This is a short cross piece in the welded aluminium frame of an amphibious rover. It helps to carry a drive unit that hangs beneath the deck.

It bridges the 300 mm between two parallel frame tubes, each 60 mm deep with vertical faces, and is welded to both. Take the deck's underside as datum: the tops of both tubes lie on it, and the deck rests on your part too. An 8 mm hanger plate stands upright along one side of the part and is welded to it. Below, the drive's motor plate rises to 32 mm under the datum at the end of its adjustment.

The worst load is 2.7 kN vertical, through the hanger, 242 mm from the inner tube. Expect mud, water and shock. The frame isn't machined after welding.

Height decides this one: only 32 mm is free between deck and motor plate, so the 60 mm depth of the neighbouring tubes is out. I use box tube 30 mm high and 40 mm wide with a 3 mm wall, laid flat. That leaves about 2 mm over the motor plate.

Treated as a beam resting on its ends, it sees 2,700 × 242 × 58 / 300 = 126 N m. The section modulus is about 3,390 mm³, so the stress is 37 MPa. Welded 6061 keeps roughly 110 MPa, and the hanger's own stiffness isn't counted.

The tube is sawn square at 300 mm and needs no holes. Its flat top supports the deck, and its flat side gives the hanger a long, straight weld.

CAD program (CadQuery, mm):

```python
"""Outrigger."""

import cadquery as cq

HALF_W = 750
ARCH_W, TUBE_W, TUBE_WALL = 80, 40, 3
SPAN = 2 * (HALF_W - ARCH_W)
STRINGER_X = 350
OUTRIGGER_H = 30
INNER_X = STRINGER_X + TUBE_W / 2

result = (
    cq.Workplane("XY")
    .rect(TUBE_W, OUTRIGGER_H)
    .rect(TUBE_W - 2 * TUBE_WALL, OUTRIGGER_H - 2 * TUBE_WALL)
    .extrude(SPAN / 2 - INNER_X)
)
```
